A cable tray 84 mm wide runs behind a robot's beam, and brackets 600 mm apart have to carry it from the beam's vertical rear face, which is a 6 mm aluminium wall. The tray's far side lies 160.5 mm from that face and its side walls rise 29.5 mm from its underside; the space above it belongs to a moving cable chain. Count on 100 N at the tray's middle, 118.5 mm from the beam, for cables, chain and a leaning hand. Yearly need: 600, for a hall with oil mist.

A strip with two upward bends holds the tray from below and at its far side, and leaves the space above it free. It is laser-cut from S235, bent and zinc-plated.

The strip is 40 mm wide and 4 mm thick. At the bend by the beam the moment is 100 × 118.5 = 11.9 Nm, and 11,900 / 107 mm³ gives 111 MPa. A 3 mm strip would reach about 198 MPa, close to the steel's 235 MPa.

The flange on the beam rises 56 mm above the tray's underside and has two M6 clearance holes, at 22 and 44 mm. The outer lip rises 28 mm, just short of the tray's wall. Its two M4 holes stand 20 mm apart, so the tray is screwed on from outside, where a driver reaches. Inside bend radii equal the thickness.

The model, in build123d:

```python
"""Tray bracket."""

import copy
import math
from build123d import *

X, Y, Z = Vector(1, 0, 0), Vector(0, 1, 0), Vector(0, 0, 1)
CUT = Mode.SUBTRACT
UPWARD = (Align.CENTER, Align.CENTER, Align.MIN)
LEAD_IN = 0.5
PITCH = {3: 0.5, 4: 0.7, 5: 0.8, 6: 1, 8: 1.25, 10: 1.5, 16: 2}
CLEARANCE = {3: 3.4, 4: 4.5, 5: 5.5, 6: 6.6, 8: 9, 10: 11, 16: 18}
COUNTERBORE = {3: 6, 4: 7.5, 5: 9.5, 6: 11, 8: 14.5, 10: 17.5}
CLINCH_NUT = {4: (5.4, 7.9), 5: (6.4, 8.7)}  # self-clinching nuts: hole, body
DECK_HALF = 73
BEAM_Y0 = -DECK_HALF
BEAM_HALF = 88
BEAM_Y1 = BEAM_Y0 + 2 * BEAM_HALF
TRAY_Y = 221.5
TRAY_W = 84
BRACKET_T = 4


def outline(*points):
    """A face through the points (u, v); a third value rounds that corner."""
    corners = []
    for before, here, after in zip(points[-1:] + points[:-1], points, points[1:] + points[:1]):
        spot = Vector(*here[:2])
        if len(here) < 3 or not here[2]:
            corners.append((spot,))
            continue
        back, on = ((Vector(*p[:2]) - spot).normalized() for p in (before, after))
        half = math.radians(back.get_angle(on)) / 2
        leg, rise = here[2] / math.tan(half), here[2] / math.sin(half) - here[2]
        corners.append((spot + back * leg, spot + (back + on).normalized() * rise, spot + on * leg))
    edges = []
    for corner, following in zip(corners, corners[1:] + corners[:1]):
        if len(corner) == 3:
            edges.append(Edge.make_three_point_arc(*corner))
        if (following[0] - corner[-1]).length > 1e-6:
            edges.append(Edge.make_line(corner[-1], following[0]))
    return Face(Wire(edges))


def strip(t, radius, *points):
    """The section of a sheet t thick that lies left of the line through the points, bent to that inside radius."""
    spots = [Vector(*p) for p in points]
    ways = [(b - a).normalized() for a, b in zip(spots, spots[1:])]
    right, left = [], []
    for spot, a, b in zip(spots, ways[:1] + ways, ways + ways[-1:]):
        turn = a.cross(b).Z
        across = Z.cross(a + b) * (t / (1 + a.dot(b)))
        radii = (0, 0) if abs(turn) < 1e-9 else (radius + t, radius) if turn > 0 else (radius, radius + t)
        right.append((spot.X, spot.Y, radii[0]))
        left.append((spot.X + across.X, spot.Y + across.Y, radii[1]))
    return outline(*right, *left[::-1])


def extrude_between(plane, way, faces, a, b, mode):
    faces = faces if isinstance(faces, list) else [faces]
    extrude([Pos(way * min(a, b)) * (plane * face) for face in faces], amount=abs(b - a), dir=way, mode=mode)


def along_x(faces, x0, x1, mode=Mode.ADD):
    """Extrudes a sketch in (y, z)."""
    extrude_between(Plane.YZ, X, faces, x0, x1, mode)


def frame(origin, z_dir=Z, x_dir=None):
    return Plane(origin, x_dir=x_dir, z_dir=z_dir).location


def bores(places, d, top, bottom, lead_in=False):
    """Holes along each place's z axis, between two levels on it."""
    with Locations(*[place * Pos(0, 0, bottom) for place in places]):
        Cylinder(d / 2, top - bottom, align=UPWARD, mode=CUT)
    if lead_in:
        with Locations(*[place * Pos(0, 0, top - LEAD_IN) for place in places]):
            Cone(d / 2, d / 2 + LEAD_IN, LEAD_IN, align=UPWARD, mode=CUT)


def blind_threads(places, d, top, depth, pitch=None, beyond=3):
    """Tapped to depth, and drilled that many pitches further."""
    pitch = pitch or PITCH[d]
    bores(places, d, top, top - depth)
    bores(places, round(d - pitch + 0.01, 1), top - depth, top - depth - beyond * pitch)


class Screws:
    """A set of like screws. points: where the heads bear; out: the side of the heads; grip: what lies between head and thread."""

    def __init__(self, d, length, grip, out, points, button=False):
        self.d, self.length, self.grip = d, length, grip
        self.name = f"{'Button screw' if button else 'Screw'} M{d}x{length}"
        self.places = [frame(point, out) for point in points]

    def at(self, *locations):
        moved = copy.copy(self)
        moved.places = [location * place for location in locations for place in self.places]
        return moved

    def clear(self, sink=0):
        """Clearance holes, with a counterbore that deep."""
        bores(self.places, CLEARANCE[self.d], 0.01 * bool(sink), -self.grip)
        if sink:
            bores(self.places, COUNTERBORE[self.d], sink, 0)

    def tap(self, through=0):
        """Tapped holes: through a wall that thick, or blind."""
        if through:
            bores(self.places, self.d, -self.grip, -self.grip - through)
        else:
            blind_threads(self.places, self.d, -self.grip, math.ceil(self.length - self.grip + 1.5 * PITCH[self.d]))

    def clinch(self, t):
        """Holes for self-clinching nuts in a sheet t thick."""
        bores(self.places, CLINCH_NUT[self.d][0], -self.grip, -self.grip - t)

    def threads(self, depth):
        """The tapped holes of a bought unit."""
        return [thread(False, self.d, (p * Pos(0, 0, -self.grip)).position, (p * Pos(0, 0, -self.grip - depth)).position) for p in self.places]


def thread(male, d, start, end, pitch=None):
    return {"male": male, "d": d, "pitch": pitch or PITCH[d], "from": list(start), "to": list(end)}


bracket_screws = Screws(6, 10, BRACKET_T, Y, [(0, BRACKET_T, z) for z in (22, 44)])
TRAY_REACH = TRAY_Y + TRAY_W / 2 - BEAM_Y1
tray_screws = Screws(4, 8, BRACKET_T, Y, [(x, TRAY_REACH + BRACKET_T, 20) for x in (-10, 10)], button=True)

with BuildPart() as bracket:
    along_x(strip(BRACKET_T, BRACKET_T, (0, 56), (0, -BRACKET_T), (TRAY_REACH + BRACKET_T, -BRACKET_T), (TRAY_REACH + BRACKET_T, 28)), -20, 20)
    bracket_screws.clear()
    tray_screws.clear()

result = bracket.part
```
